A quartz pane closes the sight port of a vacuum tube. A steel ring, bolted down, holds it there. This piece lies between pane and ring, so that the glass touches no metal at its edge or on its outer face.

Datum: the port's face, z = 0, on its axis.

- Pane: 150 across, 15 thick, its inner face at z = 0.
- Holding ring: a recess 154.1 across and 17 deep, then a through bore of 115.
- The port's clear opening is 110; the view must stay free.
- The O-ring under the pane pushes it outward with up to 4 kN.
- Up to 60 °C; wiped with alcohol.
- 200 a year.

Glass breaks where hard metal bears on a point, so the layer must give a little and keep its shape. PTFE does that, and alcohol and 60 °C do not harm it. At this number it is turned from tube; a mould would not pay.

The section is an L. A sleeve 154 mm outside and 150.2 mm inside surrounds the pane's edge, with 0.1 mm of room all round. A lip 2 mm thick covers the outer face. With the 15 mm pane it fills the recess's 17 mm, so the holding ring can close fully while the pane is held.

The lip's bore is 126 mm. That leaves a band 12 mm wide on the glass, 5,200 mm², where 4 kN gives 0.8 MPa. The ring's 115 mm bore backs the whole lip, and the 110 mm view stays clear.

CAD program (CadQuery, mm):

```python
"""Sight cushion."""

import cadquery as cq

SIGHT_PANE = (150, 15)


def pane_cushion(d, thickness):
    """Keeps a pane's edge and outer face off the metal."""
    ring = (
        cq.Workplane("XY")
        .circle((d + 4) / 2)
        .circle((d - 24) / 2)
        .extrude(thickness + 2)
    )
    bore = cq.Workplane("XY").circle((d + 0.2) / 2).extrude(thickness)
    return ring.cut(bore)


result = pane_cushion(*SIGHT_PANE)
```
